- Foot of a hand pump's plunger, which also holds its moving valve seat. Datum: the lower end of the hollow plunger rod.
- Rod: 17.46 mm outside, 13.06 mm bore, tapped M14 × 1 for 10 mm.
- Barrel: 25.375 mm bore, 340 mm stroke, 45 cycles a minute.
- Valve ball: 12.7 mm, loose in the rod. A cross pin of 2.5 mm, centred 25.1 mm up, stops it; it needs 5 mm of lift. Two crossed 7 mm holes through the rod, 14 mm up, let the water out.
- Seal: a 20 × 3 mm O-ring.
- Below, a fixed valve comes within 16 mm of the datum at the bottom of the stroke.
- Load: 150 N pull, nearly 6 bar above.
- Must come off for service.
- 2,000 a year, in gritty water.

Thread, groove and valve seat must share one axis, so all are turned in a single chucking from brass bar.

The head is 25 mm across, 0.19 mm clear of the barrel a side, and 12 mm long, which leaves 4 mm above the fixed valve. Its groove is 20.1 mm in diameter and 4 mm wide. The 3 mm ring has 2.64 mm of room there, a 12% squeeze: enough to seal without much drag.

A 9 mm threaded stub enters the rod and carries the seat at its end. The seat is a 90° cone, opening from the 8.5 mm port to 11 mm. The ball touches it on a 9 mm circle, so it rests on the cone and on neither edge. Its centre then lies 12.5 mm up, which gives the 5 mm of lift.

There is no room for a hexagon, so two 3 mm holes in the underside take a pin spanner.

The model, in FreeCAD:

```python
"""Piston."""

from math import radians, tan

import FreeCAD as App
import Part
from FreeCAD import Vector

PISTON_D, PISTON_H, PISTON_STUB, PISTON_THREAD = 25, 12, 9, (14, 1)
SPANNER_D, SPANNER_DEPTH, SPANNER_PCD = 3, 3, 15  # holes for a pin spanner
GROOVE_D = 20.1
GROOVE_W = 4
PISTON_CONE = 11
PORT_D = 8.5
SPANNER_HOLES = [Vector(side * SPANNER_PCD / 2, 0, -PISTON_H) for side in (1, -1)]
DRILL_POINT = 0.5 / tan(radians(59))  # length of a drill's point for each mm of diameter


def turned(*outline):
    """A piece turned about z from its half section, given as (diameter, z)."""
    points = [Vector(d / 2, 0, z) for d, z in outline]
    section = Part.Face(Part.makePolygon(points + points[:1]))
    return section.revolve(Vector(0, 0, 0), Vector(0, 0, 1), 360)


def drilled(d, depth):
    """What a drill takes out below z = 0, with its point."""
    return turned((0, 0), (d, 0), (d, -depth), (0, -depth - d * DRILL_POINT))


def stub(thread, length, z=0):
    """A male thread from a shoulder at z: relief, thread and chamfer, as (diameter, z)."""
    d, pitch = thread
    root = d - 1.5 * pitch
    return [(root, z), (root, z + 2 * pitch), (d, z + 2.75 * pitch), (d, z + length - 0.75 * pitch), (root, z + length)]


low, high = -(PISTON_H + GROOVE_W) / 2, -(PISTON_H - GROOVE_W) / 2
piston = turned((PORT_D, -PISTON_H), (PISTON_D - 1, -PISTON_H), (PISTON_D, 0.5 - PISTON_H), (PISTON_D, low), (GROOVE_D, low),
                (GROOVE_D, high), (PISTON_D, high), (PISTON_D, -0.5), (PISTON_D - 1, 0), *stub(PISTON_THREAD, PISTON_STUB),
                (PISTON_CONE, PISTON_STUB), (PORT_D, PISTON_STUB - (PISTON_CONE - PORT_D) / 2))
spanner_hole = drilled(SPANNER_D, SPANNER_DEPTH).rotated(Vector(0, 0, 0), Vector(1, 0, 0), 180)
for position in SPANNER_HOLES:
    piston = piston.cut(spanner_hole.translated(position))

result = piston
Part.show(result)
```
